A pressure regulator's knob stands inside a steel beam, under a round 80 mm hole in the beam's flat top. The hole needs a lid that keeps dirt out and fingers off the setting, but comes away by hand without tools. The knob ends 12 mm below the top face, and the wall there is 3 mm thick. From the hole's centre, the nearer side of the beam is 57 mm away. A granite slab hangs 110 mm above and must never touch the lid. There is no load apart from a careless hand. Forty a year.

With no load to resist, the lid can simply lie in place. I turn it solid from aluminium 6061-T6; at about 0.5 kg it stays put by its weight and needs no catch.

A 79 mm spigot, 3 mm deep, drops into the hole with 0.5 mm of play a side and stops it sliding. It ends level with the inside of the wall, 9 mm clear of the knob. The 110 mm rim laps the hole by 15 mm all round and stays inside the beam's nearer edge.

The top is a shallow dome of 110 mm radius, 27 mm high, with a pip of 9 mm diameter and 5 mm height. That makes 32 mm in all, so 78 mm is left under the slab. The upright rim, 11 mm high, gives the fingers a grip. The spigot, the rim's lower edge and the pip have 0.5 mm chamfers.

The model, in CadQuery:

```python
"""Knob cover. Lies in the hand hole, over the regulator's knob."""

import cadquery as cq

EDGE = 0.5
COVER_D, COVER_RIM, COVER_H, COVER_R, COVER_SPIGOT, COVER_PIP = 110, 11, 27, 110, (79, 3), (9, 5)

pip_d, pip_h = COVER_PIP
cover = (
    cq.Workplane("XZ")
    .moveTo(0, 0)
    .lineTo(0, COVER_H + pip_h)
    .lineTo(pip_d / 2, COVER_H + pip_h)
    .lineTo(pip_d / 2, COVER_H)
    .radiusArc((COVER_D / 2, COVER_RIM), COVER_R)
    .lineTo(COVER_D / 2, 0)
    .close()
    .revolve(360, (0, 0, 0), (0, 1, 0))
    .faces("<Z or >Z")
    .edges("%CIRCLE")
    .chamfer(EDGE)
)

spigot = (
    cq.Workplane("XY")
    .circle(COVER_SPIGOT[0] / 2)
    .extrude(-COVER_SPIGOT[1])
    .faces("<Z")
    .edges()
    .chamfer(EDGE)
)

result = cover.union(spigot)
```
